A damper rod in a prosthetic knee pushes on a crank pin between two lugs. This part joins rod and pin. Datum: the pin's axis.

- Pin: hardened, 7.97 mm across, turning in the joint at every step without lubrication.
- Lugs: 21 mm apart, with a 0.5 mm PTFE washer on each inner face.
- Rod: 10 mm across, its shoulder 18 mm below the pin, with an M8 × 1 stud reaching 8.5 mm further up.
- Force along the rod: 9.0 kN of push and 7.5 kN of pull at most.
- Around the pin there is room for a radius of 10 mm.
- From 18.2 mm below the pin, a rubber stop on the lugs reaches round the rod. Its slot is 11.4 mm wide, and the part's lower end dips into it as the knee bends.
- Sweat may reach it.
- Quantity: 1,500 a year.

The pin runs dry, so the eye carries a wrapped composite bush, 8 × 10 × 12 mm. At 9.0 kN it sees 9,048 / (8 × 12) = 94 MPa.

The eye is 19.8 mm wide. With both washers that makes 20.8 mm in the 21 mm gap, so it is guided but free. Its 9 mm radius leaves 4 mm of metal beside the 10 mm bush seat: at 7.5 kN of pull, 7,480 / (2 × 4 × 19.8) = 47 MPa.

Below the pin the body narrows to a neck 10.4 × 14 mm round the M8 × 1 thread, to pass the slot in the stop. The hole stops 1.4 mm short of the bush seat.

The rod's chamfered shoulder bears on about 19 mm² only, some 480 MPa if the thread took nothing. So the alloy is 7075-T6, the thread is set in locking compound to share the load, and the joint is to be proved on test.

Its flat sides and curved outline suit milling. It is left bare, so how it bears sweat is to be tested.

The model, in OpenSCAD:

```openscad
// Rod eye.

$fn = 96;

BUSH_D = 10;
STUD_L = 8.5;
EYE_R = 9;
EYE_W = 19.8;
EYE_NECK = 18;
STUD_D = 8;
STUD_DRILL = 7;
WAIST = 7.6;      // half the width below the cheeks
WAIST_R = 5;
eps = 0.01;

// Points of an arc from a to b; it bulges to the left of the way there, or to the right with a negative radius.
function arc(a, b, radius) =
    let (
        r = abs(radius),
        side = sign(radius),
        chord = b - a,
        half = norm(chord) / 2,
        normal = side * [-chord[1], chord[0]] / norm(chord),
        centre = (a + b) / 2 - normal * sqrt(max(r * r - half * half, 0)),
        start = atan2(a[1] - centre[1], a[0] - centre[0]),
        sweep = -side * 2 * asin(min(half / r, 1)),
        steps = ceil($fn * abs(sweep) / 360)
    )
    [
        a,
        for (i = [1 : steps - 1])
            let (t = start + sweep * i / steps)
            centre + r * [cos(t), sin(t)],
        b
    ];

// Side view (y, z)
module side_view() {
    polygon(concat(
        arc([EYE_R, 0], [-EYE_R, 0], -EYE_R),
        [[-7, -EYE_NECK], [7, -EYE_NECK]]
    ));
}

// Rear view (x, z)
module rear_view() {
    turn = atan2(EYE_W / 2 - WAIST, 5);
    back = WAIST_R * tan(turn / 2);
    right = concat(
        [[EYE_W / 2, EYE_R + 1], [EYE_W / 2, -4]],
        arc([WAIST + back * sin(turn), -9 + back * cos(turn)], [WAIST, -9 - back], -WAIST_R),
        arc([WAIST, -11], [5.2, -EYE_NECK], 11.5)
    );
    left = [for (i = [len(right) - 1 : -1 : 0]) [-right[i][0], right[i][1]]];
    polygon(concat(right, left));
}

module eye_blank() {
    intersection() {
        rotate([90, 0, 90])
            linear_extrude(height = EYE_W + 2, center = true)
                side_view();
        rotate([90, 0, 0])
            linear_extrude(height = 2 * EYE_R + 2, center = true)
                rear_view();
    }
}

module eye_holes() {
    // bush
    rotate([0, 90, 0])
        cylinder(d = BUSH_D, h = EYE_W + 2, center = true);

    // stud: thread and its flat-bottomed tapping hole
    translate([0, 0, -EYE_NECK - eps]) {
        cylinder(d = STUD_D, h = STUD_L + 1.5 + eps);
        cylinder(d = STUD_DRILL, h = STUD_L + 3.1 + eps);
    }
}

difference() {
    eye_blank();
    eye_holes();
}
```
